Each phase and neutral of a 400 V charging plug needs a 6 mm male contact that carries 32 A from a stranded 6 mm² copper core into the socket, warming by no more than 50 K in air of −25 to +50 °C. Measured back from the plug's face, a 6 mm nylon tip is moulded on from 4 to 9 mm; the contact passes a 6.1 mm hole in the nose from 29 to 36 mm, sealed there by a 4.5 × 1 mm O-ring centred at 32 mm, and is held between the nose at 36 mm and a retainer sleeve at 38 mm. The core is joined on in the open and the contact then drawn back into that sleeve, which has a 6.4 mm bore and ends at 52 mm; plugging may load one contact with 100 N lengthwise, and 160,000 are needed a year.

Heat decides the metal. Copper adds little of its own: even if the whole live length were as thin as the O-ring groove, it would lose 32² × 0.0178 × 0.039 / 15.9 = 0.04 W. It also leads heat back into the core. Silver plating keeps the contact resistance low.

I turn the pin from bar, because a headed blank would still need its groove and barrel cut.

- **Front:** a 3.6 mm head on a 2.6 mm neck locks the moulded tip on. 
- **Seal:** the groove is 0.75 mm deep, which squeezes the 1 mm O-ring to 0.8 mm in the hole.
- **Collar:** 7.8 mm across and 2 mm thick, it fills the space between nose and sleeve. On the sleeve's end, 100 N gives 100 / 15.6 = 6.4 MPa.
- **Barrel:** 6 mm outside, it enters the sleeve after crimping. The 3.8 mm hole is 8 mm deep, and a 1 mm side hole shows whether the strands reach home.

The model, in build123d:

```python
"""Power pin."""

from build123d import *

BORE_DEPTH = 29
POWER_PIN = (6, 6, 7.8, 6, 3.8, 6.4)
LIVE_X = 9
STUD_D = 3.6
STUD_NECK = 2.6
STUD_L = 3
GROOVE_X = 32
GROOVE_W = 1.5
GROOVE_DEPTH = 0.75
COLLAR_X, COLLAR_T, BARREL_END, CRIMP_DEPTH = 36, 2, 48, 8
FUNNEL, SIGHT_X, SIGHT_D = 0.25, 41, 1  # lead-in and inspection hole of the barrel


def side(y=0):
    """The side view (x, z) at y; it extrudes towards -y."""
    return Plane.XZ.offset(-y)


def make_pin(sizes, front):
    """Along z, which counts from the plug's face."""
    pin, shank, collar, barrel, hole, _ = (d / 2 for d in sizes)
    step = [(pin, BORE_DEPTH), (shank, BORE_DEPTH + 1)] if shank > pin else []
    with BuildPart() as contact:
        with BuildSketch(Plane.XZ):
            Polygon(*front, *step, (shank, COLLAR_X), (collar, COLLAR_X), (collar, COLLAR_X + COLLAR_T), (barrel, COLLAR_X + COLLAR_T),
                    (barrel, BARREL_END), (hole + FUNNEL, BARREL_END), (hole, BARREL_END - FUNNEL),
                    (hole, BARREL_END - CRIMP_DEPTH), (0, BARREL_END - CRIMP_DEPTH - 0.6 * hole), align=None)
            with Locations((shank, GROOVE_X)):
                Rectangle(2 * GROOVE_DEPTH, GROOVE_W, mode=Mode.SUBTRACT)
        revolve(axis=Axis.Z)
        with BuildSketch(side()), Locations((0, SIGHT_X)):
            Circle(SIGHT_D / 2)
        extrude(amount=barrel, mode=Mode.SUBTRACT)
    return contact.part


end, neck = LIVE_X - STUD_L, LIVE_X - GROOVE_W

result = make_pin(POWER_PIN, [(0, end), (STUD_D / 2, end), (STUD_D / 2, neck), (STUD_NECK / 2, neck), (STUD_NECK / 2, LIVE_X), (POWER_PIN[0] / 2, LIVE_X)])
```
